- Thumb button for the spindle lock of a handheld belt sander. Pressing it drives a steel pin down into a gear, with the motor stopped.
- Heights are in mm above the floor of its recess in the gear housing.
- Pin: a 4.08 mm shank from 5 to 10.5 at rest, above a shoulder 7.9 across. Button and pin move as one.
- Return spring round the pin: 10 outside, 8.6 inside, from the floor to 10.5 at rest.
- Recess: 20.5 x 14.5 at the floor, widening upward.
- Stroke 4, ended by the button on the recess floor. The push is under 15 N, from a gloved thumb.
- Steel dust settles on the housing and should be kept off the spring.
- Needed: 4,000 a year.

A hollow cap does three jobs here: it takes the thumb, covers the spring and stops the stroke. I mould it in PA6, which is tough enough to be pressed onto a steel pin without glue.

The cap is 20 x 14 mm and 8.5 mm high. Its skirt hangs 4 mm above the recess floor at rest, so the skirt itself ends the stroke. When pressed it still has about 0.3 mm of play all round.

Inside, a 7.6 mm boss has a 4 mm hole for the 4.08 mm shank. The 0.08 mm of squeeze over about 5 mm of length holds the pin, and the boss ends on the pin's shoulder. The spring fits between boss and skirt and pushes under the roof.

Roof and skirt are 2 and about 1.5 mm thick, so the cap cools evenly. The walls have 1 degree of draft. The top edge is rounded by 1.5 mm for the thumb, with a shallow 5 mm dimple in the middle.

The part in CadQuery (millimetres):

```python
"""Lock button, at rest. The recess floor is at z = 8, not 0."""

import math
import cadquery as cq

LOCK_SEAT_Z = 8
LOCK_STROKE = 4
BUTTON_TOP = 20.5


def oblong(length, width, r):
    return cq.Sketch().rect(length, width).vertices().fillet(r)


def peg(z, d, length, draft):
    """A round boss or pin of diameter d at its root, pointing down."""
    tip = d / 2 - length * math.tan(math.radians(draft))
    return cq.Workplane(
        obj=cq.Solid.makeCone(d / 2, tip, length, cq.Vector(0, 0, z), cq.Vector(0, 0, -1))
    )


skirt = LOCK_SEAT_Z + LOCK_STROKE

cavity = (
    cq.Workplane("XY", origin=(0, 0, skirt))
    .placeSketch(oblong(16.8, 11, 1.2))
    .extrude(BUTTON_TOP - 2 - skirt, taper=1)
)
bore = cq.Workplane("XY", origin=(0, 0, BUTTON_TOP - 2)).circle(2).extrude(-8)

button = (
    cq.Workplane("XY", origin=(0, 0, skirt))
    .placeSketch(oblong(20, 14, 2.5))
    .extrude(BUTTON_TOP - skirt, taper=1)
    .faces(">Z")
    .edges()
    .fillet(1.5)
    .cut(cavity)
    .union(peg(BUTTON_TOP - 2, 7.6, 5.5, 1))
    .cut(bore)
    .cut(peg(BUTTON_TOP, 5, 0.4, 45))
)

result = button
```
